A floor-standing laboratory cabinet needs a fixed panel to close the front between its waste drawer and its control band. Heights are from the floor, widths from the cabinet's centreline.

- It mounts on a flat steel frame with four 4.5 mm holes, at ±86 mm and at heights of 790 and 960 mm. M4 screws come from behind.
- Its visible face lies 37 mm in front of that frame, flush with its neighbours.
- Posts stand at ±100.5 mm on either side.
- The control band begins at 1,000 mm.
- The drawer's top edge is at 735 mm; leave 15 mm above it for fingers.
- No fastener may show in front.
- People lean on it, and it is wiped with disinfectant.
- 120 a year.

The panel must bridge 37 mm from frame to face and hide its screws. A folded steel tray does both in one piece. It is laser-cut from 1.9 mm DC01, bent four times and powder-coated, with no tooling of its own.

The face is 196 x 245 mm. That leaves 2.5 mm to each post, 3 mm to the band and 17 mm over the drawer. The sides run back 37 mm and stiffen the face's long edges.

Lips 20 mm wide turn inward at the back and lie on the frame. Each has two 5.4 mm holes for self-clinching M4 nuts, so the screws from behind find a thread in thin sheet. The holes sit 12 mm from the outer side, clear of the bend. That leaves 8 mm from their centres to the lip's free edge. An M4 clinch nut needs about 7 mm, or the edge bulges and the nut holds less well; lips 18 mm wide would leave only 6 mm. Top and bottom stay open, which lets the press tool reach the lips and saves two more folds.

CAD program (OpenSCAD, mm):

```openscad
// Front panel.
//
// x runs from the cabinet's centreline, y from its rear to the front, z up from the floor. The frame's front face is at y = 993.

$fn = 96;
eps = 0.01;

T_SKIN = 1.9;
CLINCH_4 = 5.4;  // holes for self-clinching nuts and standoffs, in thin sheet

DEPTH = 1030;
FRONT_Y = 993;
BAND_Z = [1000, 1110];
LIP = 20;  // leaves 8 from the clinch nuts' centres to the free edge; they need about 7
DOOR_X = 98;
PANEL_Z = [752, BAND_Z[0] - 3];
PANEL_SCREWS = [for (x = [-1, 1] * (DOOR_X - 12), z = [790, 960]) [x, z]];

module outline(inset, radius) {
    offset(r = radius)
        offset(delta = -inset - radius)
            translate([-DOOR_X, FRONT_Y])
                square([2 * DOOR_X, DEPTH - FRONT_Y]);
}

// Sheet t thick, bent at an inner radius of t, with the lips' free edges facing each other.
module fold(t) {
    lip = DOOR_X - LIP;
    difference() {
        outline(0, 2 * t);
        outline(t, t);
        translate([-lip, FRONT_Y - eps])
            square([2 * lip, t + 2 * eps]);
    }
}

module holes(d, places) {
    for (p = places)
        translate([p[0], FRONT_Y - eps, p[1]])
            rotate([-90, 0, 0])
                cylinder(d = d, h = T_SKIN + 2 * eps);
}

module centre_front(zs, screws) {
    difference() {
        translate([0, 0, zs[0]])
            linear_extrude(height = zs[1] - zs[0])
                fold(T_SKIN);
        holes(CLINCH_4, screws);
    }
}

centre_front(PANEL_Z, PANEL_SCREWS);
```
